- Purpose: guard the part of a turning belt pulley that sticks out beside a machine's sheet cover.
- The cover has an upright wall, 254 mm high, and a level floor, 145 mm wide. They meet in an inside bend of 1.5 mm radius. That inner corner is the datum: x along the floor, z up the wall.
- Both are 1.5 mm steel sheet, and the guard joins them at their front edge.
- The pulley is 75 mm across and turns at up to 1,500 rpm. Its centre is at x = -10, z = 109, and its end face is 15 mm ahead of the guard.
- Beside it, a sensor reaches x = 41, z = 106.
- No load except a knock from a hand or tool.
- The machine also has a rear guard, which stops all drives when it is opened.
- Painted with the cover; 240 needed a year.

The pulley reaches 27.6 mm past the wall, and a hand coming from behind must not get to it. A flat plate across the corner stops a straight reach without a bend of its own. It does not stop fingers that curl round its free edge, as the rim is only 25 mm further in and 15 mm ahead. So the pulley may turn only while the machine's rear guard is shut. I cut the plate by laser from the cover's own 1.5 mm DC01, so it welds and paints like its neighbours.

It stands 185 mm up the wall and runs 132 mm along the floor, which gives two long edges to weld. The far corner of a full rectangle would cover empty space, so the free edge slopes from 8 mm out at the top to 36 mm high at the far end. The slope still passes 25 mm outside the pulley's rim and covers the sensor.

The inner corner is cut off by 2 × 2 mm. A sharp corner would ride on the 1.5 mm bend and hold the plate off both faces.

The model, in build123d:

```python
"""Rear cover wing."""

from build123d import *

SHEET = 1.5
WING = [(2, 0), (132, 0), (132, 36), (8, 185), (0, 185), (0, 2)]
HALF = SHEET / 2

with BuildPart() as part:
    with BuildSketch(Plane.XZ):
        Polygon(*WING, align=None)
    extrude(amount=HALF, both=True)

result = part.part
```
